A toy robot's gearbox splits at the level of its motor's axis, and this part closes the top, keeps grease in and fingers out, and carries the main circuit board; 100,000 a year. Distances run back from the output shaft and up from the motor's axis: the 2 mm shaft ends at 5.3 mm up and needs its upper bearing here, two fixed 2 mm gear pins stand 10.7 and 21.4 mm back and end 3.5 mm up, and the gear on the first pin has its top face 4.8 mm below the axis, the one on the second pin 1.5 mm. The motor, 20.1 mm wide, 15.1 mm high and 25 mm long, starts 35.4 mm back with 6.1 mm bearing bosses at both ends, and its two wires leave through the rear wall at the level of the axis, 6.6 mm to each side. The lower case is 24.4 mm wide and runs from 10.5 mm in front of the output shaft to 68 mm back; its screws stand 15.2 mm off the middle, at 16 and 58 mm back on the robot's right and 26 mm back on its left, in 5.2 mm bosses that rise 0.8 mm above the axis, and the board's underside lies 16.8 mm up with screws at 7 and 49 mm back; at stall the gears push a pin with up to 11 N.

The lid has to find two pins and a shaft at once, though the pins' distance varies a little from tray to tray. So one pin gets a round seat of 2.04 mm and the other a slot 0.4 mm longer than wide, along the line of the pins. Together they locate the lid. The shaft runs in a 2.1 mm hole with a straight land 2.9 mm long.

The three seats are bosses that hang from the ceiling. The one on the second pin ends 0.2 mm above its gear and so limits that gear's lift. A short rib holds the other gear down.

ABS, injection moulded, does for the case and takes the board's screws. The wall is 1.3 mm. Cross ribs are cut to the motor's shape: two surround the can and one at each end holds a bearing boss, so closing the lid shuts the motor in. Three ears take the case screws, and two ribbed bosses lift the board clear of the roof.

The part in FreeCAD (millimetres):

```python
"""Gearbox lid, the right way up: z counts from the floor under the robot, with the motor's axis at 42.7, and y runs back, with the output shaft at -50."""

import math
import FreeCAD as App
import Part
from FreeCAD import Vector

WALL, RIB = 1.6, 1.0
CORNER_R, ROOT_R = 0.8, 0.4  # inside corners: between walls, and at the roots of ribs and bosses
DRAFT = 0.6
SCREW = (2.6, 8)
BOSS_D = 5.2
BOARD_T = 1.2
ROOF_Z = 25
TURRET_Y = -50
RUNNING_D = 2.1
LOCATED_D = 2.04
GEAR_PIN_L = 20
PIN_SLOT = 0.4  # the second pin's seat in the lid is so much longer than wide, for the scatter of the pins' distance
SHAFT_TOP = 48
LID_LAND = 3.5
MODULE, OUTPUT_MODULE = 0.5, 0.6  # the teeth grow with the torque
SHIFT = 0.4
STEP_TEETH = 10
SECOND_TEETH = 32
OUTPUT_TEETH = 25
CROWN_GAP = MODULE * (STEP_TEETH / 2 + 1.35 + SHIFT / 2)  # from a pinion's axis to the roots of its crown
SECOND_Z = 31.2
SECOND_H = 6.7
CROWN_ROOT_Z = 39.4
CROWN_HUB = 1.8
SECOND_Y = TURRET_Y + OUTPUT_MODULE * ((STEP_TEETH + OUTPUT_TEETH) / 2 + SHIFT)
CROWN_Y = SECOND_Y + MODULE * ((STEP_TEETH + SECOND_TEETH) / 2 + SHIFT)
MOTOR_Y, MOTOR_Z = CROWN_Y + 14, CROWN_ROOT_Z + CROWN_GAP
GEARBOX_W, GEARBOX_Y, GEARBOX_TOP, LID_WALL = 24.4, (-60.5, 18), 52.5, 1.3
GEARBOX_SCREW_AT = [(15.2, -24), (-15.2, -34), (-15.2, 8)]
MAIN_BOARD_AT = (0, -22, 59.5)
MAIN_SCREW_Y = 21

UP = Vector(0, 0, 1)
BACK = Vector(0, 1, 0)


def tan(degrees):
    return math.tan(math.radians(degrees))


def oblong(x0, x1, y0, y1, z, radius=0):
    """A level rectangle, with round corners if a radius is given."""
    if not radius:
        return Part.makePolygon([Vector(x0, y0, z), Vector(x1, y0, z), Vector(x1, y1, z), Vector(x0, y1, z), Vector(x0, y0, z)])
    r = radius
    return Part.Wire([
        Part.makeLine(Vector(x0 + r, y0, z), Vector(x1 - r, y0, z)),
        Part.makeCircle(r, Vector(x1 - r, y0 + r, z), UP, 270, 360),
        Part.makeLine(Vector(x1, y0 + r, z), Vector(x1, y1 - r, z)),
        Part.makeCircle(r, Vector(x1 - r, y1 - r, z), UP, 0, 90),
        Part.makeLine(Vector(x1 - r, y1, z), Vector(x0 + r, y1, z)),
        Part.makeCircle(r, Vector(x0 + r, y1 - r, z), UP, 90, 180),
        Part.makeLine(Vector(x0, y1 - r, z), Vector(x0, y0 + r, z)),
        Part.makeCircle(r, Vector(x0 + r, y0 + r, z), UP, 180, 270),
    ])


def slot(a, b, wide):
    """A level slot between the centres of its two round ends."""
    along = (b - a).normalize() * (wide / 2)
    side = UP.cross(along)
    return Part.Wire([
        Part.LineSegment(a - side, b - side).toShape(),
        Part.Arc(b - side, b + along, b + side).toShape(),
        Part.LineSegment(b + side, a + side).toShape(),
        Part.Arc(a + side, a - along, a - side).toShape(),
    ])


def spun(profile, at):
    """A piece turned about an upright axis, from (radius, height)."""
    points = [at + Vector(r, 0, z) for r, z in profile]
    return Part.Face(Part.makePolygon(points + points[:1])).revolve(at, UP, 360)


def peg(at, d, start, end, draft=DRAFT):
    """A round pin, boss or hole: d across at start, and wider by its draft toward end."""
    return spun([(0, start), (d / 2, start), (d / 2 + abs(end - start) * tan(draft), end), (0, end)], at)


def blade(x0, x1, y0, y1, start, end, draft=DRAFT, radius=0):
    """A rib, block or pocket, wider by its draft toward end."""
    more = abs(end - start) * tan(draft)
    return Part.makeLoft([
        oblong(x0, x1, y0, y1, start, radius),
        oblong(x0 - more, x1 + more, y0 - more, y1 + more, end, radius and radius + more),
    ], True, True)


def sharp_edges(shape):
    """The sharp edges that lie in the hollows of a shape."""
    found = []
    for edge in shape.Edges:
        faces = shape.ancestorsOfType(edge, Part.Face)
        if len(faces) != 2:
            continue
        middle = edge.valueAt((edge.FirstParameter + edge.LastParameter) / 2)
        a, b = (face.normalAt(*face.Surface.parameter(middle)) for face in faces)
        # beside a hollow edge, square to the bisector of its faces, there is material
        if math.degrees(a.getAngle(b)) > 40 and shape.isInside(middle + (a - b) * 0.01, 1e-6, False):
            found.append(edge)
    return found


def rounded(solid, radius=CORNER_R):
    """A block or pocket with the edges of its highest face rounded."""
    return solid.makeFillet(radius, max(solid.Faces, key=lambda face: face.CenterOfMass.z).Edges)


def pilot(screw, depth, floor=WALL, size=SCREW):
    """The hole that a screw cuts its thread in, with a lead-in."""
    r = round(0.8 * size[0], 1) / 2 + 0.05
    return spun([(0, -floor), (r + 0.3, -floor), (r, -floor - 0.4), (r - (depth - 0.4) * tan(DRAFT), -floor - depth), (0, -floor - depth)], screw)


def pin_hole(mouth, d, land, depth):
    """A hole for a steel pin, up from its mouth: a lead-in, a straight land, and draft from there on."""
    return spun([(0, 0), (d / 2 + 0.4, 0), (d / 2, 0.6), (d / 2, land), (d / 2 - (depth - land) * tan(DRAFT), depth), (0, depth)], mouth)


def pin_slot(mouth, d, land, depth):
    """The same hole, drawn out along y."""
    levels = [(0, d + 0.8), (0.6, d), (land, d), (depth, d - 2 * (depth - land) * tan(DRAFT))]
    return Part.makeLoft([slot(mouth + Vector(0, -PIN_SLOT / 2, height), mouth + Vector(0, PIN_SLOT / 2, height), wide) for height, wide in levels], True, True)


def clearance(screw, floor=WALL, size=SCREW):
    return Part.makeCylinder((size[0] + 0.3) / 2, floor + 2, screw - UP * (floor + 1))


GEARBOX_SCREWS = [Vector(x, y, MOTOR_Z + 0.8 + WALL) for x, y in GEARBOX_SCREW_AT]
MAIN_SCREWS = [Vector(0, MAIN_BOARD_AT[1] + y, MAIN_BOARD_AT[2] + BOARD_T) for y in (MAIN_SCREW_Y, -MAIN_SCREW_Y)]
GEAR_PIN_Z, MOTOR_TAG_X = ROOF_Z + 1.2, 6.6


def gearbox_block(less, start, end, draft):
    return blade(less - GEARBOX_W / 2, GEARBOX_W / 2 - less, GEARBOX_Y[0] + less, GEARBOX_Y[1] - less, start, end, draft, 3 - less)


def motor_cradle(root):
    """Ribs for a 130 motor: two hold its can by the flats, one at each end holds a bearing boss."""
    inside = GEARBOX_W / 2 - 0.8
    spans = [(inside, MOTOR_Y - 1.35), (inside, MOTOR_Y + 4), (inside, MOTOR_Y + 15), (MOTOR_TAG_X - 1.4, MOTOR_Y + DC_MOTOR_BODY + 0.2)]
    return [blade(-half, half, y, y + 1.15, MOTOR_Z, root) for half, y in spans]


def motor_bore(d, start, end, x=0):
    """A round room along the motor's axis, with its seam at the bottom, in the open."""
    at = Vector(x, MOTOR_Y + start, MOTOR_Z)
    return Part.makeCylinder(d / 2, end - start, at, BACK).rotated(at, BACK, 90)


def motor_room():
    flats = Part.makeBox(40, 30, DC_MOTOR_FLATS + 0.1, Vector(-20, MOTOR_Y, MOTOR_Z - DC_MOTOR_FLATS / 2 - 0.05))
    can = motor_bore(DC_MOTOR_D + 0.1, 2, 19).common(flats)
    wires = [motor_bore(2, 29, 36, x) for x in (MOTOR_TAG_X, -MOTOR_TAG_X)]
    return [can, motor_bore(DC_MOTOR_BOSS + 0.1, -3, 28), *wires]


DC_MOTOR_D = 20.1
DC_MOTOR_FLATS = 15.1
DC_MOTOR_BODY = 25
DC_MOTOR_BOSS = 6.1

ceiling, stop, pin_end = GEARBOX_TOP - LID_WALL, CROWN_ROOT_Z + CROWN_HUB + 0.2, GEAR_PIN_Z + GEAR_PIN_L + 0.2
second, crown, shaft = (Vector(0, y, mouth) for y, mouth in ((SECOND_Y, stop), (CROWN_Y, stop), (TURRET_Y, SHAFT_TOP - LID_LAND)))

lid = rounded(gearbox_block(0, MOTOR_Z, GEARBOX_TOP, -1), CORNER_R + LID_WALL)
ears = [Part.Face(slot(Vector(x * 0.7, y, MOTOR_Z), Vector(x, y, MOTOR_Z), BOSS_D + 2.4)).extrude(UP * (0.8 + WALL)) for x, y in GEARBOX_SCREW_AT]
lid = lid.fuse(ears).removeSplitter()

stands = []
for screw in MAIN_SCREWS:  # the main board stands on two bosses with ribs
    y = screw.y
    stands.append(peg(screw, BOSS_D, -BOARD_T, ceiling + 1 - screw.z))
    stands.append(blade(-9, 9, y - RIB / 2, y + RIB / 2, MAIN_BOARD_AT[2], ceiling + 1, radius=0.4))
lid = lid.fuse(stands).removeSplitter()
lid = lid.cut(rounded(gearbox_block(LID_WALL, MOTOR_Z, ceiling, -1))).removeSplitter()

# the seams of the pin bosses face -y, where the hold-down rib covers the one on the first pin
pin_bosses = [peg(mouth, 4.4, 0, ceiling + 0.5 - mouth.z).rotated(mouth, UP, -90) for mouth in (second, crown, shaft)]
lid = lid.fuse(motor_cradle(ceiling + 0.5) + pin_bosses).removeSplitter()
lid = lid.makeFillet(ROOT_R, sharp_edges(lid))
lid = lid.fuse(blade(-1.2, 1.2, SECOND_Y - 2.6, SECOND_Y - 1.3, SECOND_Z + SECOND_H + 0.2, ceiling + 0.5)).removeSplitter()  # holds down the gear on the first pin

# A round seat and a slot along the line of the pins locate the lid and shut both pins in; the third hole is the shaft's upper bearing.
lid = lid.cut([
    pin_hole(second, LOCATED_D, LID_LAND, pin_end - stop),
    pin_slot(crown, LOCATED_D, LID_LAND, pin_end - stop),
    pin_hole(shaft, RUNNING_D, LID_LAND, ceiling - shaft.z),
])
lid = lid.cut([pilot(screw, 7.4, BOARD_T) for screw in MAIN_SCREWS])
lid = lid.cut(motor_room())
lid = lid.cut([clearance(screw) for screw in GEARBOX_SCREWS])
lid = lid.cut([Part.makeCylinder((BOSS_D + 0.2) / 2, 3 - WALL, screw - UP * 3) for screw in GEARBOX_SCREWS])

result = lid.removeSplitter()
Part.show(result)
```
